Needed: 1,500 covers a year for the output end of a hollow-shaft strain wave reducer. Datum is the outer face; heights run inward.

- Link: 12 M6 bolts on a 158 mm circle (15° + 30° steps). It lies on the datum face in a 180 H7 recess, or beyond the bearing ring, with 15 kN bolt heads on the datum face.
- Centre and back a gear rim, 140 × 170 mm, from 8.5 to 13, and the 170 mm bearing ring that follows it. That ring has six M5 threads on the link's circle (30° + 60° steps).
- The gear's thin diaphragm flexes at 12.5. Its barrel, 98 mm inside, rises from there.
- Hold a ball bearing, 78 mm outside, from 13 to 23, against 700 N toward the datum.
- Hold a 60 × 75 × 8 shaft seal; the shaft ends at 1.
- Keep grease within 151 mm diameter. Nothing may stand proud of the datum.

An M6 head on a 7.2 mm hole mouth presses with 15,000 / 37.8 = 400 MPa. That would dent common aluminium, so the cover is C45 steel, turned from tube and drilled. Pilot, rim seat and bearing seat are fine bored in one holding, so that gear and shaft share an axis.

The skirt is 5 mm thick and rises to 21 mm, which centres the rim and the first 8 mm of the bearing ring. Between 85 and 138 mm diameter the floor drops to 3.5 mm, leaving 9 mm of grease room behind the moving diaphragm.

The bearing hub, 85 mm outside, rises into the barrel with about 6.5 mm clear all round and saves length. A web 3.5 mm thick under the bearing takes the thrust and parts it from the seal. Six counterbores, 5.5 mm deep, hide the M5 heads. The O-ring groove, 142 to 147.4 mm across, lies inside the bolt holes.

The part in CadQuery (millimetres):

```python
"""Rear cover."""

import math
import cadquery as cq

RIM_Z = 8.5  # rear cover's seat, on which the flexspline's rim lies
REAR_SKIRT_Z = 21
EDGE = 0.5  # chamfer of edges and lead-ins
BREAK = 0.3  # chamfer of small edges
ROOT = 0.4  # radius in the corner of a seat
REAR_D = 180
REAR_EDGE = 1
REAR_HUB_D = 85
REAR_FLOOR_D, REAR_FLOOR_Z, REAR_FILLET = 138, 3.5, 2  # grease room behind the diaphragm
WEB_D = 72  # shoulder between a shaft bearing and its seal
BOLT = 6
OUTPUT_PCD, OUTPUT_BOLTS = 158, 12
CLEARANCE = {4: 4.5, 5: 5.5, 6: 6.6}
REAR_SCREW = 5
REAR_SCREWS = 6
REAR_SINK_D = 10
REAR_SINK = 5.5
RING_D = 170
SHAFT_Z = 1  # the rear end stands back from the cover's face, clear of a link that lies on it
BEARING_D = 78
BEARING_W = 10
BEARING_ROOT = 0.2  # corner of the rear bearing's seat, under the bearing's own 0.3
REAR_BEARING_Z = 13
HUB_TOP = REAR_BEARING_Z + BEARING_W
SHAFT_SEAL_D, SHAFT_SEAL_W = 75, 8
SEAL_SUNK = 0.5
SHAFT_SEAL_SEAT = SHAFT_SEAL_W + SEAL_SUNK
RIM_O_RING = (142, 2, 2.7, 1.5)


def spaced(count, start=0.0):
    return [start + 360 * k / count for k in range(count)]


def on_circle(pcd, angles):
    return [(pcd / 2 * math.cos(math.radians(a)), pcd / 2 * math.sin(math.radians(a))) for a in angles]


OUTPUT_HOLES = on_circle(OUTPUT_PCD, spaced(OUTPUT_BOLTS, 180 / OUTPUT_BOLTS))
REAR_SCREW_HOLES = on_circle(OUTPUT_PCD, spaced(REAR_SCREWS, 180 / REAR_SCREWS))


def section(*corners):
    """Half section of a turned piece through corners (diameter, z)."""
    return cq.Workplane("XZ").polyline([(d / 2, z) for d, z in corners]).close()


def at(*corners):
    """Filter for the round edges of a turned piece at corners (diameter, z)."""
    return lambda e: e.geomType() == "CIRCLE" and any(
        abs(e.radius() - d / 2) < 1e-3 and abs(e.Center().z - z) < 1e-3 for d, z in corners
    )


cover = section(
    (REAR_D, 0), (REAR_D, REAR_SKIRT_Z), (RING_D, REAR_SKIRT_Z), (RING_D, RIM_Z),
    (REAR_FLOOR_D, RIM_Z), (REAR_FLOOR_D, REAR_FLOOR_Z), (REAR_HUB_D, REAR_FLOOR_Z),
    (REAR_HUB_D, HUB_TOP), (BEARING_D, HUB_TOP),
    (BEARING_D, REAR_BEARING_Z), (WEB_D, REAR_BEARING_Z), (WEB_D, SHAFT_Z + SHAFT_SEAL_SEAT),
    (SHAFT_SEAL_D, SHAFT_Z + SHAFT_SEAL_SEAT), (SHAFT_SEAL_D, 0),
).revolve(360, (0, 0, 0), (0, 1, 0))

cover = cover.edges().filter(at((REAR_D, 0))).chamfer(REAR_EDGE)
cover = cover.edges().filter(at(
    (REAR_D, REAR_SKIRT_Z), (RING_D, REAR_SKIRT_Z), (REAR_HUB_D, HUB_TOP), (BEARING_D, HUB_TOP), (SHAFT_SEAL_D, 0),
)).chamfer(EDGE)
cover = cover.edges().filter(at((RING_D, RIM_Z), (SHAFT_SEAL_D, SHAFT_Z + SHAFT_SEAL_SEAT))).fillet(ROOT)
cover = cover.edges().filter(at((REAR_FLOOR_D, REAR_FLOOR_Z), (REAR_HUB_D, REAR_FLOOR_Z))).fillet(REAR_FILLET)
cover = cover.edges().filter(at((BEARING_D, REAR_BEARING_Z))).fillet(BEARING_ROOT)

bore, _, width, depth = RIM_O_RING
cover = cover.cut(
    cq.Workplane("XY", origin=(0, 0, RIM_Z)).circle(bore / 2 + width).circle(bore / 2).extrude(-depth)
)

rear_face = cq.Workplane(cq.Plane(origin=(0, 0, 0), xDir=(1, 0, 0), normal=(0, 0, -1)))
cover = (
    cover.copyWorkplane(rear_face)
    .pushPoints(OUTPUT_HOLES)
    .cskHole(CLEARANCE[BOLT], CLEARANCE[BOLT] + 2 * BREAK, 90)
    .pushPoints(REAR_SCREW_HOLES)
    .hole(CLEARANCE[REAR_SCREW])
    .pushPoints(REAR_SCREW_HOLES)
    .cskHole(REAR_SINK_D, REAR_SINK_D + 2 * EDGE, 90, REAR_SINK)
)

result = cover
```
